- Job: carry 32 A from a socket's sprung sleeve to a flexible copper core in a rewirable plug.
- Datum: the rear face of the plug's insulating floor, which is 2.6 mm thick, and 4.1 mm round its 6.3 mm hole, where a 12 mm ring stands on the front.
- Ahead of it, the contact reaches 47.6 mm; it must be 6 mm across, 0 to 0.075 mm under.
- Behind it, a pocket at least 10.4 mm across and 29.3 mm deep holds the terminal end. The pocket's end wall has a 7.4 mm opening for the core.
- Core: 2.5 to 6 mm², stripped 14 mm, clamped by two M4 x 8 screws from one side, 16.8 and 25 mm behind the datum, at 1.2 N·m.
- Load: 30 N of push or pull along the axis.
- 800,000 a year.

Contact and terminal are one turned piece, so the current crosses no extra joint. Free-cutting brass suits the turning, drilling and tapping that 800,000 pieces need.

The contact is cut to 5.96 mm, the middle of its band, with a 1.3 mm rounded tip to find the sleeve. Its 27.9 mm² carries 1.15 A/mm².

The barrel is the full 10 mm bar, 29 mm long, which leaves 0.3 mm of end play. Its shoulder bears on about 38 mm² of floor: 30 / 38 = 0.8 MPa.

A concentric 4.5 mm bore, 16 mm deep, takes the 14 mm of bare core and can be drilled on the lathe. Its mouth opens to 5.1 mm to gather the strands. The 2.75 mm wall holds the M4 threads: 1.2 N·m presses with about 1500 N, or 68 MPa of thread shear.

The part in build123d (millimetres):

```python
"""Line pin."""

import math
from build123d import *

DRAFT = 0.6
PIN_D = 6
TIP_Z = 1
PIN_UNDER = 0.04  # pins are cut to the middle of the standard's band, 0 to 0.075 under
BACK_Z = 48.6  # back of the floor, counted like TIP_Z from the mouth of the plug's shroud; in the solid it is z = 0
TIP_ROUND = 1.3
BARREL_D = 10
BARREL_L = 29
EDGE = 0.3
WIRE_D, WIRE_DEPTH, WIRE_MOUTH_D, DRILL_POINT = 4.5, 16, 5.1, 118  # for 2.5 to 6 mm2 stripped 14
SCREW_D = 4
SCREW_PLACES = (16.8, 25)  # from the barrel's shoulder


def lean(length, angle=DRAFT):
    return length * math.tan(math.radians(angle))


def outline(*corners):
    """A face from its corners; a third number rounds that corner."""
    with BuildSketch() as face:
        Polygon(*[corner[:2] for corner in corners], align=None)
        for u, v, radius in [corner for corner in corners if len(corner) == 3]:
            fillet(face.vertices().sort_by_distance((u, v, 0))[0], radius)
    return face.sketch


def turned(*corners):
    """The section of (r, z) corners, revolved about Z."""
    with BuildPart() as body:
        with BuildSketch(Plane.XZ):
            add(outline(*corners))
        revolve(axis=Axis.Z)
    return body.part


d = PIN_D
barrel_d = BARREL_D
tip = TIP_ROUND

reach, contact, wire, barrel = BACK_Z - TIP_Z, (d - PIN_UNDER) / 2, WIRE_D / 2, barrel_d / 2
floor, mouth = BARREL_L - WIRE_DEPTH, WIRE_MOUTH_D / 2
with BuildPart() as pin:
    add(turned((0, -reach), (contact, -reach, tip), (contact, 0), (barrel - EDGE, 0), (barrel, EDGE), (barrel, BARREL_L - EDGE),
               (barrel - EDGE, BARREL_L), (mouth, BARREL_L), (wire, BARREL_L - mouth + wire), (wire, floor),
               (0, floor - lean(wire, 90 - DRILL_POINT / 2))))
    with BuildSketch(Plane.YZ), Locations(*[(0, z) for z in SCREW_PLACES]):  # two M4 holes into the conductor's bore
        Circle(SCREW_D / 2)
    extrude(amount=barrel_d, mode=Mode.SUBTRACT)

result = pin.part
```
